A 270 g classroom robot steers by scrubbing its wheels sideways, and climbs 6 mm mat edges. It needs tyres that grip smooth floors and mats, and that a teacher can change by hand.

The rim is 30.5 mm across and 21.6 mm wide. Half way across it stand six diamond studs, evenly spaced, 0.9 mm high and 3.8 mm a side at the foot. The wheel's axis runs 19 mm above the floor. The robot's side wall is 1 mm from the inner edge, so the tyre may not bulge past the rim there.

Each tyre carries up to 1.4 N and passes on 0.13 N m if the motor stalls. Use is dry and indoors. The workshop's printers take rigid plastics only; other processes can be bought in. There are four on each of 100 robots a year.

Grip calls for soft rubber, and printing one is not open to this workshop, so the tyre is moulded in natural rubber. At 400 a year it is pressed from a weighed charge in a single mould. Four segments form the tread and draw out sideways, and the finished tyre is stripped off the core.

The axis height makes it 38 mm across. The bore is 30.1 mm, so it sits on the rim with 0.4 mm of stretch and needs no glue. Six recesses fit the rim's studs and stop it creeping round under torque. Under the tread the wall is 2.75 mm thick, and 1.6 mm remains over the recesses.

The tread is 1.2 mm deep, in 18 pitches of five blocks each. The blocks lie at several angles, so there are edges to bite both along the wheel and across it. Their corners are rounded by 0.4 mm. The tyre is exactly as wide as the rim.

The part in build123d (millimetres):

```python
"""Tyre. Moulded, since the shop prints no elastomer"""

import math
from build123d import *

PLAY = 0.1  # half of it is left on each side of a stud, and over it
LEAD_IN = 0.4
TYRE_R = 19
WHEEL_W = 21.6
TREAD_DEPTH, TREAD_PITCHES, TREAD_TURN, TREAD_CORNER, SHOULDER = 1.2, 18, 5, 0.4, 0.5
TREAD_BLOCKS = [  # corners: round the tyre, across it
    [(0.4, 3.5), (-3.9, 3.5), (-6.4, -0.6), (-2.1, -0.6)],
    [(1.1, 4.5), (-0.7, 7.3), (-2.2, 7.6), (-5, 6.8), (-4, 4.5)],
    [(6, 10.2), (2.5, 12), (1.3, 13.1), (-2.3, 13.9), (-3.1, 12.7), (0.3, 11.7), (0, 8.6), (1.3, 8.6)],
    [(3.6, 16.8), (1.9, 18), (-0.3, 17.9), (-1.9, 15.3), (1.9, 14.3)],
    [(2.8, 19), (-1.4, 19), (-2.8, 22.6), (1.4, 22.6)],
]
STRETCH = 0.4  # the bore is so much smaller than the rim
RIM_D = 30.5
STUD_W, STUD_H = 4, 0.9
SPOKES = 6


def spin(*corners, mode=Mode.ADD):
    """Revolves an outline (radius, z) about Z in the part that is being built."""
    with BuildSketch(Plane.XZ, mode=Mode.PRIVATE) as outline:
        Polygon(*corners, align=None)
    return revolve(outline.sketch, Axis.Z, mode=mode)


def studs(radius, grow=0.0):
    """Diamond studs round the middle of the rim, which drive a tyre or a track."""
    with BuildPart(mode=Mode.PRIVATE) as ring:
        sunk = 0.4
        with BuildSketch(Plane.YZ.offset(radius - sunk)):
            with Locations((0, WHEEL_W / 2)):
                RegularPolygon((STUD_W / 2 + sunk + grow) * math.sqrt(2), 4)
        stud = extrude(amount=STUD_H + sunk + grow, taper=50)
        with PolarLocations(0, SPOKES):
            add(stud)
    return ring.part


bore, base = (RIM_D - STRETCH) / 2, TYRE_R - TREAD_DEPTH
with BuildPart(mode=Mode.PRIVATE) as pitch:
    for corners in TREAD_BLOCKS:
        middle = sum(s for s, _ in corners) / len(corners)
        with BuildSketch(Plane.YZ.rotated((0, 0, TREAD_TURN + math.degrees(middle / TYRE_R))).offset(base - 1)) as block:
            Polygon(*((s - middle, z) for s, z in corners), align=None)
            fillet(block.vertices(), TREAD_CORNER)
        extrude(amount=TREAD_DEPTH + 2)
    spin((base - 0.2, 0), (TYRE_R - SHOULDER, 0), (TYRE_R, SHOULDER), (TYRE_R, WHEEL_W - SHOULDER), (TYRE_R - SHOULDER, WHEEL_W), (base - 0.2, WHEEL_W), mode=Mode.INTERSECT)
with BuildPart() as tyre:
    spin((bore, LEAD_IN), (bore + LEAD_IN, 0), (base, 0), (base, WHEEL_W), (bore + LEAD_IN, WHEEL_W), (bore, WHEEL_W - LEAD_IN))
    add(studs(RIM_D / 2, PLAY / 2), mode=Mode.SUBTRACT)
    with PolarLocations(0, TREAD_PITCHES):
        add(pitch.part)

result = tyre.part
```
